The phone's back rests on this piece, the middle of a clamp with a sprung jaw at each end. From the middle of the clamp's back, x runs across, z up, and depth forward. Inside lies a guide block 37.7 wide and 33.6 high, from depth 1.1 to 6.3, its front corners cut off by 1.8 mm; a window in its middle, 35.7 x 12, stays free. A rear cover closes the back with 2 mm tapping screws at x = ±14, z = ±3.5, whose seats end at depth 2.7. In the centre a screw head 5 mm across reaches depth 5.8. The jaws, 37.2 high, shut against both ends, 37.8 apart. A rubber pad, 35.4 x 35.2 x 0.8, covers the front, and flat phones must not rock on it. Someone may push the front with 20 N, 2 mm below its upper edge. Volume: 100,000 a year.

The jaws close both ends and the cover closes the back, so what remains is a channel: a front wall with a top and a bottom. In ABS it moulds without slides, parted on the blend at its open back.

Top and bottom are 1.7 mm thick, with a sloping gusset in each front corner where the guide block leaves room. The gussets stiffen the corner against a push near the upper edge.

The front is hollow from side to side, with a radius of 130 mm. A flat phone then touches the pad near its two upright edges and can't rock on the middle. A shallow panel, up to 0.4 mm high, fills the hollow out to the pad's own flatter curve.

Inside, a raised field 0.5 mm high fits the guide block's window and locates it. It is cut away 7 mm across in the centre, clear of the screw head. Four 4.6 mm bosses rise from it to the cover's seats.

The part in build123d (millimetres):

```python
"""Clamp housing. A channel round the guide block; the jaws close its ends. Depth runs toward -y."""

import math
from build123d import *

SLOPE = 0.01  # draft of long walls, 1:100
DRAFT = math.degrees(math.atan(SLOPE))
LEAD_IN = 0.3
PILOT = 1.6
BOSS = 4.6
WASHER_D = 7
HOUSING_W = 37.8
CLAMP_H = 37.2
HOUSING_T = 8.3
FACE_R = 130
HOUSING_WALL = 1.7
HOUSING_FLOOR = -6.3
HOUSING_GUSSET = 1.8
LID_SCREWS = [(x, z) for x in (14, -14) for z in (3.5, -3.5)]
LID_BOSS = -2.7
BACK_PAD = (35.4, 35.2)
BACK_PAD_R = 170
HOUSING_BLEND = 0.3
PANEL_T = 0.4  # the front is raised under the middle of the pad
RAIL_Z = 6
CARRIER_END = 1
STAND = (Align.CENTER, Align.CENTER, Align.MIN)
CARRIER_X = HOUSING_W / 2 - 0.05
END_X = CARRIER_X - CARRIER_END  # end of the guide block's window
FACE_Y = -HOUSING_T + FACE_R - math.sqrt(FACE_R**2 - (HOUSING_W / 2) ** 2)  # middle of the hollow front


def across(y):
    """The plane at y, with x and z as sketch axes; it faces the front."""
    return Plane.XZ.offset(-y)


def polygon(points, plane=Plane.XZ):
    with BuildSketch(plane) as sketch:
        Polygon(*points, align=None)
    return sketch.sketch


def rectangle(plane, w, h, at=(0, 0), r=0):
    with BuildSketch(plane) as sketch:
        with Locations(at):
            RectangleRounded(w, h, r) if r else Rectangle(w, h)
    return sketch.sketch


def peg(root, tip, d, mode=Mode.ADD):
    """A boss or a core pin with draft: d across at its tip, wider at its root."""
    way = Vector(tip) - Vector(root)
    with Locations(Plane(root, z_dir=way)):
        Cone(d / 2 + way.length * SLOPE, d / 2, way.length, align=STAND, mode=mode)


def pilot_hole(mouth, end, d=PILOT):
    """A cored hole for a tapping screw: d at its mouth, with draft and a lead-in."""
    peg(mouth, end, d - 2 * SLOPE * (Vector(end) - Vector(mouth)).length, Mode.SUBTRACT)
    with Locations(Plane(mouth, z_dir=Vector(end) - Vector(mouth))):
        Cone(d / 2 + LEAD_IN, d / 2 - LEAD_IN, 2 * LEAD_IN, align=STAND, mode=Mode.SUBTRACT)


def hollow_plate(r, thickness):
    """The back pad's outline, bent to radius r at its back, which touches y = 0."""
    with BuildPart(mode=Mode.PRIVATE) as plate:
        with Locations((0, -r, 0)):
            Cylinder(r, BACK_PAD[1])
            Cylinder(r - thickness, BACK_PAD[1], mode=Mode.SUBTRACT)
        extrude(rectangle(across(0), *BACK_PAD, r=0.8), 4, mode=Mode.INTERSECT)
    return plate.part


def channel(half):
    """From the side: the housing's inside, with draft and a gusset in each front corner."""
    side = [(0, half), (HOUSING_FLOOR + HOUSING_GUSSET, half - 0.06), (HOUSING_FLOOR, half - 0.06 - HOUSING_GUSSET)]
    return polygon(side + [(y, -z) for y, z in reversed(side)], Plane.YZ)


with BuildPart() as housing:
    extrude(rectangle(across(0), HOUSING_W, CLAMP_H), HOUSING_T, taper=DRAFT)
    with Locations((0, FACE_Y - FACE_R, 0)):
        Cylinder(FACE_R, 2 * CLAMP_H, mode=Mode.SUBTRACT)
    fillet(housing.edges().filter_by(lambda e: e.length > HOUSING_W / 2 and abs(e.center().X) < 1), HOUSING_BLEND)
    add(Pos(0, FACE_Y, 0) * hollow_plate(BACK_PAD_R + PANEL_T, PANEL_T))
    extrude(channel(CLAMP_H / 2 - HOUSING_WALL), HOUSING_W, both=True, mode=Mode.SUBTRACT)
    with BuildSketch(across(HOUSING_FLOOR)):  # locates the guide block, clear of the screw head in the centre
        RectangleRounded(2 * END_X - 0.2, 2 * RAIL_Z - 0.2, 0.5)
        Circle(WASHER_D / 2, mode=Mode.SUBTRACT)
    extrude(amount=-0.5)
    for x, z in LID_SCREWS:
        peg((x, HOUSING_FLOOR, z), (x, LID_BOSS, z), BOSS)
        pilot_hole((x, LID_BOSS, z), (x, FACE_Y - 0.4, z))

result = housing.part
```
